A robot's base axis ends against a steel rocker, 31.75 mm thick with a 50.5 mm bore, which must tip freely by 20° either way on this pivot. Measured from the face of the cast base, the pivot's seat is a drilled 50 mm bore, 60 mm deep to the rim of the drill's cone, which goes 15 mm deeper and has an M12 thread at its middle, and the rocker lies 0.5 mm in front of that face. When the drive pushes against the stop with its peak torque, the rocker loads the pivot with 57 kN across its axis; 400 are needed a year, and they work in coolant mist.

The load is a short, hard push close to the base. It acts 0.5 + 31.75/2 = 16.4 mm from the face, so the bending moment is 0.93 kN·m. A 49.85 mm pin with a 13.5 mm bolt hole then sees about 77 MPa in bending and 32 MPa in mean shear. Quenched and tempered 42CrMo4 leaves a wide margin for impact.

It is a plain turned piece. The shank fills the 60 mm seat and its chamfered end stands on the drill's cone, 0.35 mm below the cone's rim, so the M12 bolt through the middle clamps the pin and never the rocker. Of the shank's upper 33 mm, 32.65 mm then stand proud, which leaves the 31.75 mm rocker 0.9 mm of play. A 66 mm head, 8 mm thick, overlaps the rocker's bore by almost 8 mm all round and keeps it on. The shank is 0.15 mm under the bore, so the pin can be drawn by hand. Blackening gives light protection from rust.

CAD program (build123d, mm):

```python
"""Stop pin."""

import math
from collections import namedtuple
from build123d import *

X, Y, Z = Vector(1, 0, 0), Vector(0, 1, 0), Vector(0, 0, 1)
ORIGIN = Vector(0, 0, 0)
STOCK = 3  # on cast faces that are machined
LEAD_IN = 1  # chamfer of milled seats
EDGE = 0.5  # chamfer of turned edges and milled rims
LOOSE = 0.15  # off a spigot that only has to enter its recess
CLEARANCE = {3: 3.4, 4: 4.5, 5: 5.5, 6: 6.6, 8: 9, 10: 11, 12: 13.5, 16: 17.5, 20: 22}
SWING_T = 31.75
STOP_PIN_D = 50
STOP_PIN_L = 60
STOP_HEAD_T = 8


def plane(at, axis):
    """A plane through a point; its x runs along X, or along Y where X is its normal."""
    axis = Vector(axis).normalized()
    return Plane(Vector(at), x_dir=Y if abs(axis.X) > 0.999 else X - axis * axis.X, z_dir=axis)


def polar(at, axis, radius, angle):
    turn = math.radians(angle)
    return plane(at, axis).from_local_coords((radius * math.cos(turn), radius * math.sin(turn), 0))


Facing = namedtuple("Facing", "name spots axis d inner rise spigot", defaults=(0, STOCK, False))  # a ring cut down to its spots
Land = namedtuple("Land", "name at axis width height")  # a joint face, inside this rectangle
Boring = namedtuple("Boring", "name spots axis d depth cored fit", defaults=(0, True))
Drilling = namedtuple("Drilling", "name spots axis d depth kind pitch sink", defaults=("drill", 0, 0))  # kind: drill, tap, ream, fixture; sink: chamfer of a mouth that stays open
Rim = namedtuple("Rim", "name spots axis d side", defaults=(1,))  # a round edge that the chamfer mill breaks, outside (1) or inside (-1)
Round = namedtuple("Round", "outer inner", defaults=((),))  # a turned piece: steps of (diameter, from, to)


def disc(at, axis, d, length, mode=Mode.ADD):
    with Locations(plane(at, axis)):
        Cylinder(d / 2, length, align=(Align.CENTER, Align.CENTER, Align.MIN), mode=mode)


def block(xs, ys, zs, mode=Mode.ADD):
    with Locations((min(xs), min(ys), min(zs))):
        Box(*(abs(b - a) for a, b in (xs, ys, zs)), align=Align.MIN, mode=mode)


def outline(points, mode=Mode.ADD):
    """A polygon in the open sketch; a third number is that corner's radius."""
    corners = [p[:2] for p in points]
    if sum(a[0] * b[1] - a[1] * b[0] for a, b in zip(corners, corners[1:] + corners[:1])) < 0:
        corners.reverse()
    with BuildSketch() as shape:
        Polygon(*corners, align=None)
        for u, v, radius in (p for p in points if len(p) == 3):
            fillet(shape.vertices().sort_by_distance((u, v, 0))[0], radius)
    add(shape.sketch, mode=mode)


def turned(points, at=ORIGIN, axis=Z, mode=Mode.ADD, arc=(0, 360)):
    """An outline of (diameter, height) points, revolved about the axis."""
    out = polar(ORIGIN, axis, 1, arc[0])
    with BuildSketch(Plane(Vector(at), x_dir=out, z_dir=out.cross(axis))) as half:
        outline([(d / 2, *rest) for d, *rest in points])
    revolve(half.sketch, Axis(at, axis), arc[1] - arc[0], mode=mode)


def contour(steps, side):
    """The (diameter, height) points of turned steps, outside (1) or inside (-1), with chamfered edges."""
    points, cut = [], 2 * side * EDGE
    for k, (d, start, end) in enumerate(steps):
        lead = d and (k == 0 or side * (d - steps[k - 1][0]) > 2.5 * EDGE)
        tail = d and (k == len(steps) - 1 or side * (d - steps[k + 1][0]) > 2.5 * EDGE)
        points += [(d - cut, start), (d, start + EDGE)] if lead else [(d, start)]
        points += [(d, end - EDGE), (d - cut, end)] if tail else [(d, end)]
    return points


def lathe(shape):
    inner = shape.inner or [(0, shape.outer[0][1], shape.outer[-1][2])]
    turned(contour(shape.outer, 1) + contour(inner, -1)[::-1])


def machine(*features):
    """Cuts faces, seats and holes out of the open part."""
    for f in features:
        with BuildPart() as cutter:
            if isinstance(f, Land):
                block((-f.width / 2, f.width / 2), (-f.height / 2, f.height / 2), (0, STOCK + 1))
            elif isinstance(f, Facing):
                nose = [(f.inner - 4 * LEAD_IN, f.rise + LEAD_IN), (f.inner, f.rise - LEAD_IN)] if f.spigot else [(f.inner, f.rise + LEAD_IN)]
                turned([(f.inner, 0), (f.d, 0), (f.d, f.rise + LEAD_IN), *nose])
            elif isinstance(f, Rim):
                turned([(f.d + f.side * EDGE * out, EDGE * up) for out, up in ((-4, 1), (1, -1.5), (1, 1))])
            elif isinstance(f, Boring) and f.fit:
                turned([(0, -f.depth), (f.d, -f.depth), (f.d, -LEAD_IN), (f.d + 2 * LEAD_IN, 0), (0, 0)])
            elif isinstance(f, Drilling) and f.sink:
                turned([(0, -f.depth), (f.d, -f.depth), (f.d, -f.sink), (f.d + 2 * f.sink, 0), (0, 0)])
            elif isinstance(f, Drilling) and f.d > 25:  # a large drill leaves its point
                turned([(0, -f.depth - 0.3 * f.d), (f.d, -f.depth), (f.d, 0), (0, 0)])
            else:
                disc(ORIGIN, -Z, f.d, f.depth)
        with Locations(*[plane(at, f.axis) for at in ([f.at] if isinstance(f, Land) else f.spots)]):
            add(cutter.part, mode=Mode.SUBTRACT)


def turned_piece(shape, *features):
    with BuildPart() as piece:
        lathe(shape)
        machine(*features)
    return piece.part


SWING_ROOM = SWING_T + 1.25
STOP_PIN = Round([(STOP_PIN_D - LOOSE, -STOP_PIN_L, SWING_ROOM), (STOP_PIN_D + 16, SWING_ROOM, SWING_ROOM + STOP_HEAD_T)],
                 [(CLEARANCE[12], -STOP_PIN_L, SWING_ROOM + STOP_HEAD_T)])

result = turned_piece(STOP_PIN)
```
